This is the rigid wheel under the rubber tyre of a robot vacuum that runs among pet hair.

Measure z along the axle, from the tyre's inboard face outward to the gearbox.

- Tyre: 68 mm across, 16 wide, free bore 57.8, with 20 grooves 2 mm wide that reach 61 mm across.
- Axle: hexagon 4 mm across flats from z 1.2 to a shoulder at z 7.8, which is 4.66 mm across. A 3 mm nose inboard of it takes a push-on washer 9.7 mm across.
- Gearbox boss, 12.4 to 12.6 mm across, ends at z 8; the gearbox wall is at z 17. The boss holds the axle's bush, which hair must not reach.
- Loads: 0.8 N m peak torque; 315 N radially when someone steps on the robot.
- 200,000 a year.

Hair and torque shape this wheel. It is moulded in acetal, which is tough and takes a press fit on the steel hexagon.

A 2 mm disc closes the inboard side, and the rim, nearly 2 mm thick, reaches over the gearbox's boss. Six ribs of 1.3 mm run from the rim to a ring round the hub and stiffen the disc for the 315 N.

The rim is 59 mm across, so the 57.8 mm tyre sits stretched. Twenty keys stand 1 mm proud in its grooves; at peak torque each carries 0.8 / 0.0295 / 20 = 1.4 N, and the tyre can't creep.

The hub ends at z 7.8, 0.2 mm short of the boss. Its hexagon is 3.95 mm, a light press, with a lead-in at that end. The lead-in's mouth is 4.8 mm across. It takes in the hexagon's corners, 4.62 mm across, but the axle's 4.66 mm shoulder sinks only 0.07 mm into it, which leaves the hub 0.13 mm clear of the boss. A mouth of 5.2 mm would let the hub go 0.27 mm too far and rub on the boss. The shoulder's edge meets only the lead-in's slope and would dig in under a hard push, so the wheel is pressed on with a flat ram, 10 mm across and bored 3.2 mm for the nose, which stops on the end of the axle's hexagon, flush with the recess's floor at z 1.2. The washer sits in a recess 1.2 mm deep.

The ring round the hub overlaps the boss by 6 mm with a gap of about 0.7 mm. Hair has to turn twice to reach the bush.

The part in build123d (millimetres):

```python
"""Wheel."""

import math
from build123d import *

WALL = 2
DRAFT = 0.5
WHEEL_R = 34
WHEEL_W = 16
HUB_RECESS = 1.2
TYRE_T = 4.5
TREAD_COUNT = 20
AXLE_BOSS_L = 9


def polar(r, degrees, about=(0, 0)):
    return about[0] + r * math.cos(math.radians(degrees)), about[1] + r * math.sin(math.radians(degrees))


def poly(points, r=0):
    face = Face(Wire.make_polygon(points))
    return face.fillet_2d(r, face.vertices()) if r else face


def rect(x0, x1, y0, y1, r=0):
    (x0, x1), (y0, y1) = sorted((x0, x1)), sorted((y0, y1))
    return poly([(x0, y0), (x1, y0), (x1, y1), (x0, y1)], r)


def centred(at, w, h, r=0):
    return rect(at[0] - w / 2, at[0] + w / 2, at[1] - h / 2, at[1] + h / 2, r)


def hexagon(af):
    return poly([polar(af / math.sqrt(3), 60 * k) for k in range(6)])


def prism(outline, z0, z1, draft=DRAFT):
    """The outline at z0, extruded to z1 and narrowing by the draft."""
    solid = Solid.extrude(outline, Vector(0, 0, z1 - z0))
    if draft:
        walls = [f for f in solid.faces() if abs(f.normal_at().Z) < 0.5]
        solid = solid.draft(walls, Plane.XY, math.copysign(draft, z1 - z0))
    return solid.moved(Pos(0, 0, z0))


def slab(outline, z0, z1):
    return prism(outline, z0, z1, 0)


def rod(at, z0, z1, d):
    return Solid.make_cylinder(d / 2, abs(z1 - z0), Plane(origin=(*at, min(z0, z1))))


def lead_in(at, z, d, way, lead=0.3):
    """The chamfer at the mouth z of a bore that runs up (1) or down (-1) from there."""
    return turned([(0, z), (d / 2 + lead, z), (d / 2 - 0.1, z + way * (lead + 0.1)), (0, z + way * (lead + 0.1))], at)


def turned(profile, at=(0, 0), start=0, arc=360):
    """A profile of (radius, z) revolved about z."""
    return Solid.revolve(Face(Wire.make_polygon([(r, 0, z) for r, z in profile])), arc, Axis.Z).moved(Pos(*at) * Rot(0, 0, start))


def cut(features):
    add(features, mode=Mode.SUBTRACT)


AXLE_HEXES = (5.5, 4)


def tyre_key():
    return prism(centred((WHEEL_R - TYRE_T, 0), 2, 2), 0, WHEEL_W)


r, hub = WHEEL_R - TYRE_T, WHEEL_W + 1 - AXLE_BOSS_L - 0.2
with BuildPart() as wheel:
    add(turned([(0, 0), (r + 0.1, 0), (r - 0.05, WHEEL_W - 0.5), (r - 0.5, WHEEL_W), (r - 1.8, WHEEL_W), (r - 1.95, WALL),
                (8.5, WALL), (8.3, 14), (7, 14), (6.8, WALL + HUB_RECESS), (4.6, WALL + HUB_RECESS), (4.5, hub), (0, hub)]))  # the ring round the hub is a labyrinth
    with PolarLocations(0, 6):
        add(prism(rect(7.6, r - 1, -0.65, 0.65), WALL, 9))
    with PolarLocations(0, TREAD_COUNT):
        add(tyre_key())
    cut([slab(hexagon(AXLE_HEXES[1] - 0.05), 0, hub), rod((0, 0), 0, HUB_RECESS, 10.2), lead_in((0, 0), hub, AXLE_HEXES[1], -1, 0.4)])  # a wider lead-in would swallow the axle's shoulder

result = wheel.part
```
